Front casters steady our robotic mower, and this part joins the caster's wheel to its upright stem.

Take the swivel axis as datum, with heights from the lawn.

- **Stem:** ends in a 16 mm collar that sits on your top face at 88.5 mm; an M6 thread goes through, and its nut needs 7 mm below.
- **Spring:** a coil of 24 mm outside diameter stands on the same face, round the collar.
- **Wheel:** 80 mm in diameter, 26 mm wide, hub 29.2 mm long. It turns on an 8 mm pin, 40 mm up and 22 mm behind the swivel axis.

A bump on a downhill run puts 126 N upward on the wheel. The part circles freely, so keep within 62 mm of the axis; the chassis floor is at 95 mm. Wet grass and grit. Make 20,000 a year.

Two legs and a crown from one strip of steel hold the pin at both ends. The legs stand 30 mm apart, which leaves the hub 0.4 mm at each side.

Because the wheel trails, the bump twists each half of the crown with 126 × 22 / 2 = 1.4 N m. In a section 30 x 2.5 mm that is 22 MPa, so DC01 sheet is ample and cheap. The legs sweep back from the crown to the pin and round off behind it, inside the wheel's own swing.

Stamping suits the volume: blank and pierce flat, then bend both legs in one station. The inside bend radius equals the sheet's 2.5 mm. That leaves a flat 25 mm wide on top, just enough for the 24 mm spring.

The crown has a 6.1 mm hole for the stem's thread, and the legs 8.2 mm holes, so that the pin goes through both after bending. Paint covers the cut edges, which zinc-coated sheet would leave bare.

CAD program (OpenSCAD, mm):

```openscad
// Caster fork. On the swivel axis, with z = 0 on the lawn; the wheel trails on -x.

$fn = 96;

CASTER_R = 40;
TRAIL = 22;
FORK_T = 2.5;
FORK_GAP = 30;
FORK_HALF = 15;
CROWN_Z = 88.5;
FORK_LEG = [[15, 74, 5], [-15, 27, 8], [-37, 37, 8], [-15, 76, 5]];
STEM_THREAD = 6;
eps = 0.01;

t = FORK_T;
inner = FORK_GAP / 2;
bend = CROWN_Z - 2 * FORK_T;
half = [
    [inner + t, CROWN_Z, 2 * t],
    [inner + t, bend - 1, 0],
    [inner, bend - 1, 0],
    [inner, CROWN_Z - t, t]
];

function xy(c) = [c[0], c[1]];
function unit(v) = v / norm(v);

// The points of an arc of radius r at corner p, between its neighbours a and b.
function fillet(a, p, b, r) =
    let (
        u = unit(a - p),
        v = unit(b - p),
        h = acos(u * v) / 2,
        m = unit(u + v),
        centre = p + m * r / sin(h),
        middle = atan2(-m[1], -m[0]),
        sweep = -sign(cross(u, v)) * (180 - 2 * h),
        n = ceil($fn * abs(sweep) / 360)
    )
    [for (i = [0 : n])
        let (angle = middle + sweep * (i / n - 0.5))
        centre + r * [cos(angle), sin(angle)]];

// A flat outline from corners [u, v, radius].
module rounded(corners) {
    n = len(corners);
    polygon([
        for (i = [0 : n - 1])
            let (p = xy(corners[i]), r = corners[i][2])
            each r > 0
                ? fillet(xy(corners[(i + n - 1) % n]), p, xy(corners[(i + 1) % n]), r)
                : [p]
    ]);
}

module bore(d, z0, z1) {
    translate([0, 0, z0 - eps])
        cylinder(d = d, h = z1 - z0 + 2 * eps);
}

module crown() {
    rotate([90, 0, 90])
        linear_extrude(2 * FORK_HALF, center = true)
            rounded([
                each half,
                for (i = [len(half) - 1 : -1 : 0]) [-half[i][0], half[i][1], half[i][2]]
            ]);
}

module leg() {
    rotate([90, 0, 0])
        linear_extrude(t)
            rounded([[-FORK_HALF, bend, 0], [FORK_HALF, bend, 0], each FORK_LEG]);
}

difference() {
    union() {
        crown();
        for (y = [inner, -inner - t])
            translate([0, y + t, 0])
                leg();
    }
    bore(STEM_THREAD + 0.1, CROWN_Z - t, CROWN_Z);
    translate([-TRAIL, 0, CASTER_R])
        rotate([90, 0, 0])
            bore(8.2, -inner - t, inner + t);
}
```
